- Two of these stand in front of a pair of batteries. They carry the front end of the hold-down strap and stop the batteries from sliding forward.
- Datum: upper face of the battery tray, z = 0; middle of the battery pair, x = y = 0.
- Batteries: 167 mm high, front face at y = -77, together 12.6 kg.
- Strap: underside at z = 169, front edge at y = -93.
- Tray, base plate and strap have 5.5 mm holes at x = ±14, y = -84. Tray and plate are 10 mm thick together, the strap 4 mm.
- Load: the batteries pushing forward at 1 g, 124 N over both posts.
- The strap comes off at each battery change.
- Quantity: four a year.

A plain round bar does this job: faced to length, chamfered and tapped at both ends. Its 169 mm length sets the strap's height, so the fitter has nothing to adjust.

At 12 mm diameter, centred on the given holes, its face stands 1 mm in front of the batteries, so they slide in freely and still have a stop. Each post takes 62 N spread along its length. The strap is too limp to hold the top back, so the post has to stand from its foot. That bends it there with 62 × 169 / 2 = 5.2 N m, or about 32 MPa round the thread and 65 MPa at the chamfered end face, 9.6 mm across, so aluminium is ample. The lower screw needs 3.3 kN of preload to keep the foot shut, about half of what an M5 of class 8.8 gives.

The holes suit M5. The threads are 14 mm deep at both ends, which makes the post the same either way up and leaves 3.5 mm of wall round the thread. The lower screw can stay in place when the strap comes off.

The part in CadQuery (millimetres):

```python
"""Battery post. Here x = y = 0 is the post's own axis, not the middle of the battery pair; its foot stands on the tray at z = 0."""

import math
import cadquery as cq

PITCH = {2: 0.4, 2.5: 0.45, 3: 0.5, 4: 0.7, 5: 0.8, 6: 1, 8: 1.25, 10: 1.5}
TAPPED_T = 4
BATTERY = (181, 77, 167)
BATTERY_GAP = 2
ARM_ROD_D = 12


def tapped(d, depth):
    """A blind thread at its major diameter, and the core hole three pitches deeper."""
    core = round(d - PITCH[d] + 0.01, 1) if d > 2.5 else d - PITCH[d]
    core_depth = depth + 3 * PITCH[d]
    point = core / 2 / math.tan(math.radians(59))
    return (
        cq.Workplane("XZ")
        .polyline([
            (0, 0),
            (d / 2, 0),
            (d / 2, -depth),
            (core / 2, -depth),
            (core / 2, -core_depth),
            (0, -core_depth - point),
        ])
        .close()
        .revolve(360, (0, 0), (0, 1))
    )


def make_pin(d, length, low=0):
    return (
        cq.Workplane("XY", origin=(0, 0, low))
        .circle(d / 2)
        .extrude(length)
        .faces("<Z or >Z")
        .edges()
        .chamfer(0.1 * d)
    )


STRAP_TOP = BATTERY[2] + BATTERY_GAP + TAPPED_T
BATTERY_POST_L = STRAP_TOP - TAPPED_T

thread = tapped(5, 14)
post = (
    make_pin(ARM_ROD_D, BATTERY_POST_L)
    .cut(thread.translate((0, 0, BATTERY_POST_L)))
    .cut(thread.mirror("XY"))
)

result = post
```
